This piece ties a carriage to its drive belt, which pulls with up to 645 N in either direction. The belt is 25 mm wide; its middle runs 91 mm behind the carriage's back face. Take the belt's underside as height zero. The carriage has two M6 threads at height 17 mm, 25 mm either side of its middle. A toothed clamp plate, 70 mm along the belt and 50 mm across, presses the belt down from above with four M4 screws, 25 mm either side along it and 19.5 mm either side across. A beam passes below, its top at height -15 mm, starting 27 mm behind the carriage. Between carriage and beam sit the carriage's guide blocks, their tops at height -13 mm. We need 80 a year.

Only 15 mm lies between belt and beam, and the belt needs a flat bed there. A 10 mm thick leg fits and leaves 5 mm of air over the beam and 3 mm over the guide blocks. I saw an 80 mm length from 120 x 40 x 10 mm angle in 6061. The long leg reaches just past the clamp's outer edge at 116 mm, and the short one stands up against the carriage.

The pull acts 91 mm out, so it twists the joint with 645 x 91 = 59 N m. Screws 50 mm apart see about 1.2 kN each, easy for M6. The leg itself, 80 mm wide in that direction, stays under 6 MPa. The clamp's M4 threads go through the full 10 mm, so no nuts are needed close above the beam.

The model, in CadQuery:

```python
"""Belt bracket. Its long leg reaches along x from the carriage, over the beam and under the belt.
y points up from that leg's underside, so the belt's underside is y = 10; z runs along the belt."""

import cadquery as cq

BEAM_D = 80
CROSS_GUIDE_HEIGHT, CROSS_GUIDE_SEAT = 30, 2  # HGR20 with HGH20CA
BLOCK_STEP = 1
BELT_OFF = 16
CARRIAGE_Z = CROSS_GUIDE_HEIGHT - CROSS_GUIDE_SEAT - BLOCK_STEP
BELT_BRACKET, BELT_BRACKET_PITCH, BELT_BRACKET_SCREW = (80, 40, 120, 10), 50, 17  # length, legs, wall
CROSS_CLAMP_SCREWS = [(x, y) for x in (-25, 25) for y in (-19.5, 19.5)]
CLEAR = {3: 3.4, 4: 4.5, 5: 5.5, 6: 6.6, 8: 9, 12: 14}

length, short, long, wall = BELT_BRACKET

bracket = (
    cq.Workplane("XY")
    .polyline([(0, 0), (long, 0), (long, wall), (wall, wall), (wall, short), (0, short)])
    .close()
    .extrude(length / 2, both=True)
)

carriage_holes = (
    cq.Workplane("YZ")
    .pushPoints([(wall + BELT_BRACKET_SCREW, s * BELT_BRACKET_PITCH / 2) for s in (-1, 1)])
    .circle(CLEAR[6] / 2)
    .extrude(wall)
)

clamp_holes = (
    cq.Workplane("XZ")
    .pushPoints([(CARRIAGE_Z + BEAM_D - BELT_OFF + y, x) for x, y in CROSS_CLAMP_SCREWS])
    .circle(4 / 2)
    .extrude(-wall)
)

result = bracket.cut(carriage_holes).cut(clamp_holes)
```
